This piece carries stock from a pot's wall to its tap, and carries the tap as well. Distances are from the pot's upright axis, along the pipe's level centreline.

The pot's wall, 171 mm inside radius, has a collar drawn outward. Its bore is 40.6 mm at the lip, 179 mm out. Going inward it widens by 4 degrees a side, then turns on a 6 mm radius to 55 degrees from the centreline. The piece goes in from inside the pot and must not pull out through the collar.

The tap body meets it at 236 mm, where the body is 32.5 mm across. A spigot of 30.9 mm diameter and 15 mm length reaches back toward the pot. Someone may lean on the tap with 150 N downward, 341 mm out. Hot stock stands in it for hours. We make 300 a year, with small press tools only.

The bending moment grows toward the pot, so a cone that widens that way suits the load as well as the collar. I make it from soft copper tube, 35 x 2 mm, coned and flared between a small punch and die, and tinned inside against acid stock.

The outside runs from 32.5 mm at the tap, flush with the body, and widens by 4 degrees a side. At the wall it flares to a 46.5 mm rim, which can't pass the collar's 40.6 mm bore. The rim ends at 171.6 mm, so it doesn't stand into the pot.

The tap's end is bored parallel to 31 mm, which leaves 0.05 mm a side for soft solder along the whole spigot. That thins the lip to 0.75 mm. The load there gives 150 × 105 / 580 = 27 MPa even without help from the spigot, and soft copper yields at about 70. At the spigot's end the wall is back to 1.8 mm.

The part in CadQuery (millimetres):

```python
"""Outlet pipe. Along z from its small end; the flare's rim is trimmed square."""

from math import cos, radians, sin, tan
import cadquery as cq

PIPE_D = 32.5
PIPE_CONE = 4
PIPE_REACH = 236
PIPE_T, FLARE_REACH, FLARE_R, FLARE_ANGLE, FLARE_RUN = 2, 178, 6, 55, 0.5
SOCKET_D = 31
SOCKET_L = 15


def pipe_r(reach):
    return PIPE_D / 2 + (PIPE_REACH - reach) * tan(radians(PIPE_CONE))


def flare(off, reach, run):
    """Five points (radius, reach) at a distance off from the pipe's outside: its cone, the arc of its flare, and a run past it."""
    cone, turn = radians(PIPE_CONE), radians(FLARE_ANGLE)
    centre = cq.Vector(pipe_r(FLARE_REACH), FLARE_REACH) + cq.Vector(cos(cone), sin(cone)) * FLARE_R
    arc = [centre - cq.Vector(cos(a), sin(a)) * (FLARE_R - off) for a in (cone, (cone + turn) / 2, turn)]
    return [cq.Vector(pipe_r(reach) + off / cos(cone), reach), *arc, arc[2] + cq.Vector(sin(turn), -cos(turn)) * run]


outer, inner = ([(p.x, PIPE_REACH - p.y) for p in flare(off, PIPE_REACH, FLARE_RUN)] for off in (0, -PIPE_T))
pipe = (
    cq.Workplane("XZ")
    .moveTo(*outer[0])
    .lineTo(*inner[0])
    .lineTo(*inner[1])
    .threePointArc(inner[2], inner[3])
    .lineTo(*inner[4])
    .lineTo(outer[4][0], inner[4][1])
    .lineTo(*outer[4])
    .lineTo(*outer[3])
    .threePointArc(outer[2], outer[1])
    .close()
    .revolve(360, (0, 0, 0), (0, 1, 0))
    .cut(cq.Workplane("XY").circle(SOCKET_D / 2).extrude(2 * SOCKET_L))
)

result = pipe
```
